A turret's slewing drive is hidden by a round cover wall. This part holds the front half of that wall, and two end stops, down on the deck.

Datum: turret axis at deck level; angles from straight rearward, alike on both sides.
- Wall: outside radius 378 mm, 3 mm thick, welded on.
- Deck: M8 through-bolts at radius 290 mm, at 100° and 130°. It has a round opening of radius 205 mm, and the vehicle's nose is 270 mm ahead of the axis.
- Stops: 15 mm plates at 78°, standing on radius 267 to 369 mm, welded on. The turret can strike either with 8.8 kN along the circle at radius 272 mm, 80 mm above the deck. The wall's front half ends at 90°, so a 6 mm lap inside it, from 74° to 104° and welded to this part too, joins each stop's outer edge to the wall.
- The drive's motor and encoder lie within 62° and must come out rearward.

12 a year, painted, outdoors.

Everything here is welded on or bolted through, so a flat plate is enough: 4 mm S235, laser-cut.

Outside, it follows the wall at radius 378 mm, which takes it 108 mm past the vehicle's nose. The bore is 262 mm, so the stops' feet at 267 stand wholly on metal. Behind, it is open for 68° to each side: motor and encoder slide out past it, and the stops at 78° still have plate under them.

A blow of 8.8 kN on a stop is the load that counts. Shared by four bolts it is 2.2 kN each, but it also tries to turn the plate about the bolts, which all lie toward the front. The worst bolt sees about 4.9 kN. An M8 of class 8.8 shears at about 17 kN. The 9 mm holes may let the plate slip a little first. The blow also tips the stop; 4 mm of plate couldn't hold that alone, so the wall has to, through the laps.

CAD program (FreeCAD, mm):

```python
"""Ring base. Open behind, where the drive's motor and encoder lie."""

import math
import FreeCAD as App
import Part
from FreeCAD import Vector

LEDGE = 6
DECK = 4
RAIL_TOP = 590
DECK_TOP = RAIL_TOP + LEDGE + DECK
RING_R = 378
RING_Z = (604, 707)
RING_BOLTS = (-130, -100, 100, 130)
RING_BOLT_R = 290
BASE_BORE = 262
BASE_GAP = 68
CLEAR = {3: 3.4, 4: 4.5, 5: 5.5, 6: 6.6, 8: 9, 10: 11, 12: 13.5, 16: 17.5}


def sin(angle):
    return math.sin(math.radians(angle))


def cos(angle):
    return math.cos(math.radians(angle))


RING_BOLTS_AT = [(RING_BOLT_R * cos(a), RING_BOLT_R * sin(a)) for a in RING_BOLTS]

far = 2 * RING_R
height = RING_Z[0] - DECK_TOP

ring = Part.makeCylinder(RING_R, height).cut(Part.makeCylinder(BASE_BORE, height))

gap = Part.Face(Part.makePolygon([
    Vector(0, 0, 0),
    Vector(far * cos(BASE_GAP), -far * sin(BASE_GAP), 0),
    Vector(far, 0, 0),
    Vector(far * cos(BASE_GAP), far * sin(BASE_GAP), 0),
    Vector(0, 0, 0),
])).extrude(Vector(0, 0, height))

holes = [Part.makeCylinder(CLEAR[8] / 2, height, Vector(x, y, 0)) for x, y in RING_BOLTS_AT]

result = ring.cut(gap).cut(holes).removeSplitter()
Part.show(result)
```
